This is the top segment of the jointed back column of a worn lifting frame; it also houses a 56 × 19 × 69 mm battery pack and a 60 × 84 mm circuit board in mortar dust, and 150 are made a year. With the seat of the segment below as datum, it sits on a spherical bearing (outer ring 16 mm across, 4.5 to 9.5 mm up) with a 12 mm stud head above it, up to 23.5 mm, and its end stops work in two bores 19.5 mm to each side, 19.5 mm wide down to 12.5 mm and 17 mm wide down to 27 mm, which must end bending at 5° and twisting at 4°, also when this joint has stretched by its 6 mm. Round each stop lies a rubber disc, 23.5 mm across, which fills the gap up to 4.5 mm, and through each stop runs a 4 mm shock cord that is knotted inside the case. A yoke bolts on at 144 mm height, over a 4.76 mm shelf whose switch, socket and cable glands hang into the case 10 mm ahead of centre, by two M6 screws 17 mm off centre and 10 mm behind it, a back pad by M4 screws 17 mm off centre at 18 and 112 mm, a lid on the back by four M3 screws, 14 mm off centre at 138.5 mm and 26 mm off centre at 20 mm, and 150 N·m of forward moment passes through.

The moment has to run from the yoke to the stops past a hollow big enough for pack and board. I mill the case from 7075-T6 as a deep tray, 68 mm wide and 44 mm deep, open at the back for a lid. Walls are 2 mm, and the room is 64 by 107 mm. As a channel section it sees about 150 N·m / 1,980 mm³ = 76 MPa.

Two tapered pegs are milled in one with it and reach 23 mm below the seat. Their taper lets them lean 5° before they lie along the bores. The roots are 16.7 mm thick with 1.5 mm fillets and a 5.5 mm cord hole: 75 N·m / 452 mm³ gives 166 MPa each, or twice that if one takes all.

The top is left 11 mm deep for the M6 threads, with an opening for wiring. Bosses behind the front wall give the upper pad screws their thread length. The cords' knots, about 10 mm high, stand on the room's floor on the centre line. The pack against the front wall reaches back to 1 mm from that line, so on the floor it would meet them. A ledge on the front wall, 48 mm wide and 3 mm thick, therefore carries it 11 mm above the floor. The ledge reaches 12 mm back and ends 8 mm ahead of the cords' line, clear of the knots. The pack then ends at 106 mm, under the bosses at 107.5 mm.

The part in build123d (millimetres):

```python
"""Spine case. The spine's top member, which holds pack and board"""

import math
from build123d import *

CUT = Mode.SUBTRACT
X, Y, Z = Vector(1, 0, 0), Vector(0, 1, 0), Vector(0, 0, 1)
BOTH = (-1, 1)
PITCH = {2.5: 0.45, 3: 0.5, 4: 0.7, 5: 0.8, 6: 1, 8: 1.25, 10: 1.5, 12: 1.75}
CORE = {2.5: 2.05, 3: 2.5, 4: 3.3, 5: 4.2, 6: 5, 8: 6.8, 10: 8.5, 12: 10.2}
LEAD = 0.3
VERTEBRA_GAP = 4.5
COLUMN_X = 19.5
VERTEBRA_HALF = 31.5
RACE_WIDE = 5
RACE_SEAT = 15.97
CORD_HOLE = 5.5
PEG_ROOT = (16.7, 7)
PEG_NECK = (13.2, 12)
PEG_TIP = (11.5, 23)
PEG_FILLET = 1.5
CASE_HALF, CASE_HIGH, CASE_FRONT, CASE_BACK, CASE_WALL, CASE_ROOM, CASE_STEP = 34, 144, 22, -22, 2, (26, 133), 16
CASE_SCREWS = [(s * 14, z) for s in BOTH for z in (138.5,)] + [(s * 26, 20) for s in BOTH]
YOKE_BACK = -17
YOKE_THICK = 14
YOKE_SCREW = 17
PANEL_Y = 10
BACK_SCREW = 17
BACK_ROWS = (18, 112)


def facing(at, out, along=None):
    """A place whose z points out of the work."""
    return Plane(Vector(at), x_dir=along, z_dir=Vector(out)).location


def corners(points, close=True):
    """A polygon through (u, v) or (u, v, radius), its corners rounded."""
    spots, runs = [Vector(p[:2]) for p in points], []
    for k, p in enumerate(points):
        here = spots[k]
        if len(p) < 3:
            runs.append((here, None, here))
            continue
        back, on = (spots[k - 1] - here).normalized(), (spots[(k + 1) % len(spots)] - here).normalized()
        half = math.radians(back.get_angle(on)) / 2
        leg = p[2] / math.tan(half)
        runs.append((here + back * leg, here + (back + on).normalized() * (p[2] / math.sin(half) - p[2]), here + on * leg))
    return chained(runs, close)


def chained(runs, close):
    edges = []
    for k, (start, middle, end) in enumerate(runs):
        if middle is not None:
            edges.append(Edge.make_three_point_arc(start, middle, end))
        following = runs[(k + 1) % len(runs)][0]
        if (close or k + 1 < len(runs)) and (following - end).length > 1e-6:
            edges.append(Edge.make_line(end, following))
    return Wire(edges)


def oblong(u0, v0, u1, v1, r=0):
    return corners([(u, v, r) if r else (u, v) for u, v in ((u0, v0), (u1, v0), (u1, v1), (u0, v1))])


def circle(r, u=0, v=0):
    return Wire.make_circle(r, Plane((u, v, 0)))


def slab(outline, axis, low, high, mode=Mode.ADD, at=Location()):
    """Extrudes an outline along x (drawn in y, z), y (in x, z) or z (in x, y)."""
    plane, way = {"x": (Plane.YZ, X), "y": (Plane.XZ, Y), "z": (Plane.XY, Z)}[axis]
    sketch = at * Pos(way * low) * plane.location * Face(outline)
    extrude(sketch, high - low, dir=turned_by(at, way), mode=mode)


def turned_by(place, way):
    return (place * Pos(Vector(way))).position - place.position


def spun(profile, mode=Mode.ADD, at=Location()):
    """Revolves (radius, z) about the z of a place."""
    revolve(at * Plane.XZ.location * Face(corners(profile)), Axis(at.position, turned_by(at, Z)), mode=mode)


def hole(at, d, depth, lead=0):
    mouth = [(d / 2, -lead), (d / 2 + lead, 0)] if lead else [(d / 2, 0)]
    spun([(0, 0), (0, -depth), (d / 2, -depth), *mouth], CUT, at)


def tapped(at, d, depth):
    """A blind thread, with its core hole two pitches deeper."""
    floor = -depth - 2 * PITCH[d]
    spun([(0, 0), (0, floor), (CORE[d] / 2, floor), (CORE[d] / 2, -depth), (d / 2, -depth), (d / 2, 0)], CUT, at)


def peg_flank():
    """From the tip to the foot of the root's fillet."""
    tip, neck, root = [(d / 2, -depth) for d, depth in (PEG_TIP, PEG_NECK, PEG_ROOT)]
    return [tip, (*neck, 6), root, (root[0], VERTEBRA_GAP, PEG_FILLET), (root[0] + PEG_FILLET, VERTEBRA_GAP)]


def spine_socket():
    """What sits on the segment below: the seat of the bearing's outer ring, and the two pegs."""
    under = facing((0, 0, VERTEBRA_GAP), -Z)
    hole(under, RACE_SEAT, RACE_WIDE, LEAD)
    hole(under, 14.5, 12)
    for s in BOTH:
        spun([(0, -PEG_TIP[1]), *peg_flank(), (0, VERTEBRA_GAP)], at=Pos(s * COLUMN_X, 0))


low, high = CASE_ROOM
with BuildPart() as part:
    slab(corners([(-VERTEBRA_HALF, VERTEBRA_GAP), (VERTEBRA_HALF, VERTEBRA_GAP), (CASE_HALF, 24, 10), (CASE_HALF, CASE_HIGH), (-CASE_HALF, CASE_HIGH), (-CASE_HALF, 24, 10)]), "y", CASE_BACK, CASE_FRONT)
    slab(oblong(CASE_WALL - CASE_HALF, low, CASE_HALF - CASE_WALL, high, 5), "y", CASE_BACK, CASE_FRONT - CASE_WALL, CUT)
    for s in BOTH:
        slab(circle(4.5, s * BACK_SCREW, BACK_ROWS[1]), "y", CASE_FRONT - 11, CASE_FRONT)
    slab(oblong(-24, low + 8, 24, low + 11, 1), "y", 8, CASE_FRONT)  # this ledge carries the pack above the cords' knots
    spine_socket()
    slab(oblong(-11, 11, 11, low - 1.5, 5), "y", CASE_BACK, CASE_FRONT, CUT)
    slab(corners([(-40, 0), (40, 0), (40, CASE_STEP), (21.5, CASE_STEP, 3), (21.5, low - 1.5, 5), (-21.5, low - 1.5, 5), (-21.5, CASE_STEP, 3), (-40, CASE_STEP)]), "y", CASE_BACK, -12, CUT)
    slab(oblong(-40, 0, 40, BACK_ROWS[0] - 4.5), "y", 12, CASE_FRONT, CUT)
    slab(oblong(-10, CASE_BACK + 2, 10, 0, 5), "z", high + 2, CASE_HIGH, CUT)
    slab(oblong(-28.5, PANEL_Y - 8, 28.5, PANEL_Y + 8, 5), "z", high - 1, CASE_HIGH, CUT)
    for x, z in CASE_SCREWS:
        tapped(facing((x, CASE_BACK, z), -Y), 3, 7)
    for s in BOTH:
        hole(facing((s * COLUMN_X, 0, -PEG_TIP[1]), -Z), CORD_HOLE, PEG_TIP[1] + low + 1)
        hole(Pos(s * YOKE_SCREW, YOKE_BACK + YOKE_THICK / 2, CASE_HIGH), 6, CASE_HIGH - high + 1)
        for z in BACK_ROWS:
            tapped(facing((s * BACK_SCREW, CASE_FRONT, z), Y), 4, 7.5)

result = part.part
```
